Eight swing bolts hold down the lid of a steam vessel, and each turns on one of these pins, so 16,000 are needed a year. The pin crosses a forked lug that is up to 38 mm wide, with 10 mm holes and a slot of about 15.5 mm in the middle; the bolt's eye in the slot is 14 mm wide with a 10 mm bore. At each opening the bolt tips outward by about 107°, unloaded; under steam it pulls with up to 4 kN. The pin must not creep out sideways, yet a worn bolt has to be changed on site with simple tools, in a place that gets wet and hot.

The pin needs a head at one end and something removable at the other. At 16,000 a year, cold heading from stainless 304 wire is the cheap way: a round head of 14 x 3 mm is formed on a 9.8 mm shank, and a groove is rolled near the tip. The shank turns freely in the 10 mm holes.

Beyond the lug's 38 mm, the groove takes a standard 8 mm retaining clip with at least 0.3 mm of play, which a screwdriver pushes off. The shank ends 4 mm past the lug, with a small chamfer for entry.

Shear is mild: 4,000 N over two sections of 75 mm² is 27 MPa. Bending governs. With the load spread evenly along eye and cheeks, 2,000 N on a 9.75 mm arm gives about 210 MPa, close to the yield of soft 304. Real contact gathers at the slot's edges and shortens the arm, but the first pins need a load test.

The model, in CadQuery:

```python
"""Pivot pin."""

import cadquery as cq

LUG_W = 38
PIN_D = 9.8
PIN_HEAD_D = 14
PIN_HEAD_H = 3
PIN_TAIL = 4
CLIP_D, CLIP_T, CLIP_PLAY = 8, 1, 0.3  # DIN 6799 clip 8

grip = LUG_W

head = (
    cq.Workplane("XY")
    .circle(PIN_HEAD_D / 2)
    .extrude(PIN_HEAD_H)
    .faces(">Z")
    .edges()
    .fillet(PIN_HEAD_H - 0.5)
)

rod = (
    cq.Workplane("XY")
    .circle(PIN_D / 2)
    .extrude(-grip - PIN_TAIL)
    .faces("<Z")
    .edges()
    .chamfer(0.5)
)

ring = (
    cq.Workplane("XY", origin=(0, 0, -grip - CLIP_PLAY - CLIP_T - 0.05))
    .circle(PIN_HEAD_D / 2)
    .circle(CLIP_D / 2)
    .extrude(CLIP_T + 0.05)
)

result = head.union(rod).cut(ring)
```
